Slot sensors on the side of a linear axis report home and both ends of travel. Design the flag on the carriage that breaks their beams.

Datum: midway between two M3 threads in the carriage's flat flank, at y ±7 along the travel; x outward, z up. The flank reaches from z −7 to z 4. Grease nipples beside it limit the flag to y ±22. The axis body stands at x −1 below the flank.

The sensor slots are open at the top and lie at x 3.5 to 8.5, from z −18.2 down to z −27.2. Enter them by at least 5 mm, with 1 mm or more clear on each side. Once a limit beam breaks, it must stay broken for the next 29 mm of travel. The sensors can be shifted along the body. Speeds reach 2 m/s in dry, dusty air. One per axis, 500 a year.

The flag has to step outward from the flank and then hang into the slots, so it is a strip of sheet with two opposite bends. I use 1 mm stainless 304, laser-cut and tumbled: opaque, and stiff enough to carry its own weight at speed.

The vane hangs at x 6 to 7, which leaves 2.5 mm inside and 1.5 mm outside it in the slot. Its tip at z −24 enters by 5.8 mm. It is 30 mm wide, so the beam stays broken for 30 mm. Above z −16, clear of the sensors, it widens to 34 mm.

The foot is 42 mm wide, inside the nipples' limit, with two 3.4 mm holes. Slots 1.5 mm wide beside the bend keep the foot from tearing or distorting. The inside bend radius is one sheet thickness. The two bends are too close together for a V-die, so the step is formed over a mandrel.

The part in FreeCAD (millimetres):

```python
"""Flag. The brief's datum lies at x -71, y 0, z 71 here, and outward is -x."""

import math
import FreeCAD as App
import Part
from FreeCAD import Vector


def pm(half, middle=0):
    return [middle - half, middle + half]


CAP_X = 71
FLAG_T, FLAG_OUT, FLAG_TOP, FLAG_KNEE, FLAG_STEP, FLAG_TIP = 1, 7, 75, 65, 55, 47
FLAG_L, FLAG_ARM, FLAG_VANE = 42, 34, 30  # the vane stays in a limit sensor through the whole overrun
FLAG_BOLTS = [Vector(-CAP_X - FLAG_T, y, 71) for y in pm(7)]
FLAG_BOLT_D = 3.4


def panel(x, width, bottom, top):
    return Part.makeBox(FLAG_T, width, top - bottom, Vector(x, -width / 2, bottom))


def corners(shape, *points):
    """Edges through the sheet at the given (|y|, z)."""
    return [e for e in shape.Edges
            if any(math.dist((abs(e.CenterOfMass.y), e.CenterOfMass.z), p) < 0.01 for p in points)]


def bends(shape, *points):
    """Edges across the sheet at the given (x, z)."""
    return [e for e in shape.Edges
            if any(math.dist((e.CenterOfMass.x, e.CenterOfMass.z), p) < 0.01 for p in points)
            and abs(e.Length - FLAG_ARM) < 0.01]


def flag_foot(x):
    foot = panel(x, FLAG_L, FLAG_KNEE, FLAG_TOP)
    foot = foot.makeFillet(1, corners(foot, (FLAG_L / 2, FLAG_KNEE), (FLAG_L / 2, FLAG_TOP)))
    foot = foot.cut(panel(x, FLAG_ARM, FLAG_KNEE, FLAG_KNEE + 2 * FLAG_T))
    # bend reliefs
    r, deep = 0.75, 3.5
    for y in pm(FLAG_ARM / 2 + r):
        slot = Part.makeBox(FLAG_T, 2 * r, 2 * (deep - r), Vector(x, y - r, FLAG_KNEE - deep + r))
        end = Part.makeCylinder(r, FLAG_T, Vector(x, y, FLAG_KNEE + deep - r), Vector(1, 0, 0))
        foot = foot.cut(slot.fuse(end).removeSplitter())
    return foot


def flag_vane(x):
    vane = panel(x, FLAG_ARM, FLAG_STEP, FLAG_KNEE - FLAG_T)
    vane = vane.fuse(panel(x, FLAG_VANE, FLAG_TIP, FLAG_STEP)).removeSplitter()
    return vane.makeFillet(1, corners(vane, (FLAG_ARM / 2, FLAG_STEP), (FLAG_VANE / 2, FLAG_TIP)))


t, face, out = FLAG_T, -CAP_X - FLAG_T, -CAP_X - FLAG_OUT

# the bent strip that joins foot and vane
outline = [(face, FLAG_TOP), (face + t, FLAG_TOP), (face + t, FLAG_KNEE), (out + t, FLAG_KNEE),
           (out + t, FLAG_STEP + 2), (out, FLAG_STEP + 2), (out, FLAG_KNEE + t), (face, FLAG_KNEE + t)]
points = [Vector(x, -FLAG_ARM / 2, z) for x, z in outline]
strip = Part.Face(Part.makePolygon(points + points[:1])).extrude(Vector(0, FLAG_ARM, 0))
strip = strip.makeFillet(t, bends(strip, (face, FLAG_KNEE + t), (out + t, FLAG_KNEE)))
strip = strip.makeFillet(2 * t, bends(strip, (face + t, FLAG_KNEE), (out, FLAG_KNEE + t)))

flag = strip.fuse(flag_foot(face)).fuse(flag_vane(out)).removeSplitter()
for p in FLAG_BOLTS:
    flag = flag.cut(Part.makeCylinder(FLAG_BOLT_D / 2, t, p, Vector(1, 0, 0)))

result = flag
Part.show(result)
```
